Each ear of an animatronic animal turns on an upright 12 mm pin. This part carries the pin's lower end and the weight of the ear. Distances are from the pin's axis.

- It sits on top of a 25 mm square tube that runs fore and aft, its centre 85 mm inboard. Another plate is welded to that tube's inner side.
- The pin slips in by hand. It must line up with a hole in a plate whose underside is 317.5 mm above the tube.
- A 3 mm locking plate lies under this part and engages the pin. One M5 screw, 18 mm inboard, holds it from below.
- The foam leaves room for 18 mm outboard and 28 mm fore and aft.
- Loads: 30 N down, 150 N sideways.
- One design for both sides of the head; 40 a year.

A flat tongue from the tube out to the pin is all this needs, laser-cut from 5 mm S355. The thickness comes from the screw: an M5 thread gets six turns in it, without a nut that nobody could reach.

Round the pin the outline has a radius of 15 mm, which leaves 9 mm of steel beside the reamed hole and stays inside the foam's pocket. Toward the tube it widens to 46 mm. It laps the tube by 19.5 mm and stops 5.5 mm short of the inner edge, so the weld there has a ledge to lie on.

The ear's 30 N acts 72 mm from the tube's edge: 2.2 Nm, or about 12 MPa. Strength is no issue.

Welding will pull the tongue slightly. The 12 mm hole is therefore reamed afterwards, in one pass with the hole above, so that the pin still slips in. Cut at 12 mm, the hole would leave the reamer nothing to cut. So the laser cuts it at 11 mm, and the designer of the plate above is asked to have that hole cut at 11 mm too: that leaves 0.5 mm a side, most of which an 11.8 mm drill takes out in line, ahead of the reamer.

The part in build123d (millimetres):

```python
"""Ear lug."""

import math
from build123d import *

SHEET = 3
PLATE = 5
THICK = 8
PIN_D = 12
REAMING = 1  # left across the pin's hole for drill and reamer, after welding
LUG_R = 17
KEEPER_REACH = 18
KEEPER_SCREW = 5
END_PLAY = 0.5
BUSH_FLANGE = 2
SKULL_Y = 125
WEB_Y = 43
JAW = (70, 1135)
JAW_MOTOR = (5, 1321)
EAR_Y = 210
TRUNK_ROOT, TRUNK_LINKS = (500, 1130), ((268, -53.5), (320, -54), (245, -41.5), (130, -31))  # length and slope
BOX_LUG_Y = 62
BOX_SCREW = 5
LARGE_CLAMP = 22
CLAMP_BAND = 2
CLAMP_TAB = 6.5
CLAMP_SCREW = 5
ARM_CLAMP, YOKE_CLAMP, CHEEK_CLAMP = (0, -110), (-15, 62), (30, 58)  # their screws, from the origins of their plates
X, Y, Z = Vector(1, 0, 0), Vector(0, 1, 0), Vector(0, 0, 1)
SIDES = (1, -1)


def polar(start, length, angle):
    return start[0] + length * math.cos(math.radians(angle)), start[1] + length * math.sin(math.radians(angle))


def slope(a, b):
    return math.degrees(math.atan2(b[1] - a[1], b[0] - a[0]))


def xz(point, y=0):
    return Vector(point[0], y, point[1])


def on(origin, z_dir, x_dir=None):
    return Plane(origin, x_dir=x_dir or (Y if abs(Vector(z_dir).X) > 0.9 else X), z_dir=z_dir).location


class Pivot:
    """A pin along axis through two lugs that stand gap apart, with the knuckle centred between them. Its keeper lies on the first lug, toward tail."""

    def __init__(self, middle, axis, tail, gap, lugs, play=END_PLAY):
        self.at, self.axis, self.tail, self.knuckle_l = Vector(middle), axis, tail, gap - 2 * (BUSH_FLANGE + play)
        self.span = gap + sum(lugs) + END_PLAY
        self.knuckle, self.pin = on(self.at - axis * self.knuckle_l / 2, axis), on(self.at - axis * (gap / 2 + lugs[0]), axis, tail)
        self.bushes = [on(self.at + axis * way * self.knuckle_l / 2, axis * way) for way in SIDES]
        self.clip, self.keeper = self.pin * Pos(0, 0, self.span), self.pin * Pos(0, 0, -SHEET)
        self.screw = self.keeper * Pos(KEEPER_REACH, 0) * Rot(180, 0, 0)


JAW_PIVOT, ROOT_PIVOT = (Pivot(xz(at), Y, tail, 2 * (WEB_Y - PLATE), (PLATE, PLATE)) for at, tail in ((JAW, Z), (TRUNK_ROOT, -X)))  # both lie between the motor plates


def clamp_ring(size):
    """The middle of a P-clamp's ring, from its screw."""
    return Vector(0, size / 2 + CLAMP_BAND + CLAMP_TAB, size / 2 + CLAMP_BAND)


TRAY_CLAMP = (0, -clamp_ring(LARGE_CLAMP).Y)
TAPPED = {"Board tray": (PLATE, [*[(0, side * BOX_LUG_Y, BOX_SCREW) for side in SIDES], (*TRAY_CLAMP, CLAMP_SCREW)]),
          "Turn motor plate": (PLATE, [(*ARM_CLAMP, CLAMP_SCREW)]), "Yoke plate": (THICK, [(*YOKE_CLAMP, CLAMP_SCREW)]),
          "Skull cheek": (PLATE, [(*CHEEK_CLAMP, CLAMP_SCREW)]),
          "Jaw motor plate": (PLATE, [(p.screw.position.X - JAW_MOTOR[0], p.screw.position.Z - JAW_MOTOR[1], KEEPER_SCREW) for p in (JAW_PIVOT, ROOT_PIVOT)]),
          "Link plate 2": (PLATE, [(x, 0, KEEPER_SCREW) for x in (KEEPER_REACH, TRUNK_LINKS[1][0] - KEEPER_REACH)]),
          "Link plate 4": (PLATE, [(KEEPER_REACH, 0, KEEPER_SCREW)]), "Tail lug": (PLATE, [(KEEPER_REACH, 0, KEEPER_SCREW)]),
          "Ear lug": (PLATE, [(0, -KEEPER_REACH, KEEPER_SCREW)])}


def belt(*wheels):
    """The face inside a belt that runs anticlockwise round wheels (x, y, radius): 0 is a sharp corner, a negative radius a hollow one."""
    runs = []
    for (x0, y0, r0), (x1, y1, r1) in zip(wheels, wheels[1:] + wheels[:1]):
        outward = slope((x0, y0), (x1, y1)) + math.degrees(math.asin((r0 - r1) / math.dist((x0, y0), (x1, y1)))) - 90
        runs.append(Edge.make_line(polar((x0, y0), r0, outward), polar((x1, y1), r1, outward)))
    arcs = [Edge.make_tangent_arc(a @ 1, a % 1, b @ 0) for a, b in zip(runs, runs[1:] + runs[:1]) if (a @ 1 - b @ 0).length > 0.01]
    return Face(Wire(runs + arcs))


def plate(thickness, wheels, holes=(), windows=(), origin=(0, 0), tapped=None):
    """holes: (x, y, diameter); tapped: the piece's name in TAPPED."""
    holes = [*holes, *[(origin[0] + x, origin[1] + y, size) for x, y, size in (TAPPED[tapped][1] if tapped else ())]]
    with BuildPart() as part:
        with BuildSketch(Plane((-origin[0], -origin[1], 0))):
            add(belt(*wheels))
            for window in windows:
                add(belt(*window), mode=Mode.SUBTRACT)
            for x, y, d in holes:
                with Locations((x, y)):
                    Circle(d / 2, mode=Mode.SUBTRACT)
        extrude(amount=thickness)
    return part.part


inner = SKULL_Y - EAR_Y - 4

result = plate(PLATE, [(-22, inner, 3), (18, inner, 3), (0, 0, LUG_R - 2)], [(0, 0, PIN_D - REAMING)], tapped="Ear lug")
```
